Holds the clamp where a robot's wrist cable comes down onto the forearm; 200 a year.

Datum: the upper of two M6 screws in a flat pad on the forearm's side. The second screw is 26 mm below it, and the pad ends 14 mm above it.

- The clamp block is 54 x 30 mm, with two M5 screws 40 mm apart. Its centre is 54 mm above the datum.
- The clamp is turned 5°, so that the cable points at the elbow.
- Users want two spare M5 threads, 20 mm apart, for a clip of their own beyond the clamp.
- Behind the clamp's lower screw, the forearm lies only about 10 mm back from the pad's plane. Behind the upper one and the spare threads, it lies over 40 mm back.
- The cable may pull with 100 N in any direction.

A nut on the lower screw would have to be held in that 10 mm gap, so the bar itself holds the threads, and both clips go on from the front. That decides its thickness: 8 mm of S235 gives an M5 screw ten turns, where 3 mm sheet would give fewer than four. A flat bar, laser cut and tapped, needs no bend.

It is 40 mm wide and 144 mm long. The lower part lies on the pad under the two M6 screws, and the rest stands up past the pad's end. Pulled away from the forearm, it bends from the upper screw, 54 mm from the clamp: 100 × 54 ÷ (33.4 × 8² ÷ 6) = 15 MPa, so the clamp hardly moves.

I turn the two clamp threads by 5° and leave the bar straight, so the outline stays a plain rectangle with rounded corners. The spare pair sits 93 mm above the datum, 12 mm past the clamp block's end.

The model, in CadQuery:

```python
"""Clip bar. Its back lies on the pad at z = 0, and x points up; the datum, the upper M6 screw, is at x = 8. The elbow lies toward -y."""

import math
import cadquery as cq

CLEAR = {6: 6.6}


def polar(r, angle):
    return r * math.cos(math.radians(angle)), r * math.sin(math.radians(angle))


CLIP_SCREWS = ((-20, 0), (20, 0))
CLIP_HOLES = ((-18, 0), (8, 0))


def offsets(places, *origins):
    return tuple((u + du, v + dv) for du, dv in origins for u, v in places)


CLIP_AT, CLIP_TILT, CLIP_SPARES = (62, 0), 5, ((101, -10), (101, 10))  # the clamp points at the elbow's head; the spare threads take a clip of the user's
CLIP_THREADS = offsets([polar(u, CLIP_TILT) for u, _ in CLIP_SCREWS], CLIP_AT) + CLIP_SPARES

CLIP_BAR = (
    cq.Workplane("XY")
    .center(40, 0)
    .rect(144, 40)
    .extrude(8)
    .edges("|Z")
    .fillet(4)
)
CLIP_BAR = CLIP_BAR.cut(cq.Workplane("XY").pushPoints(CLIP_HOLES).circle(CLEAR[6] / 2).extrude(8))
CLIP_BAR = CLIP_BAR.cut(cq.Workplane("XY").pushPoints(CLIP_THREADS).circle(5 / 2).extrude(8))

result = CLIP_BAR
```
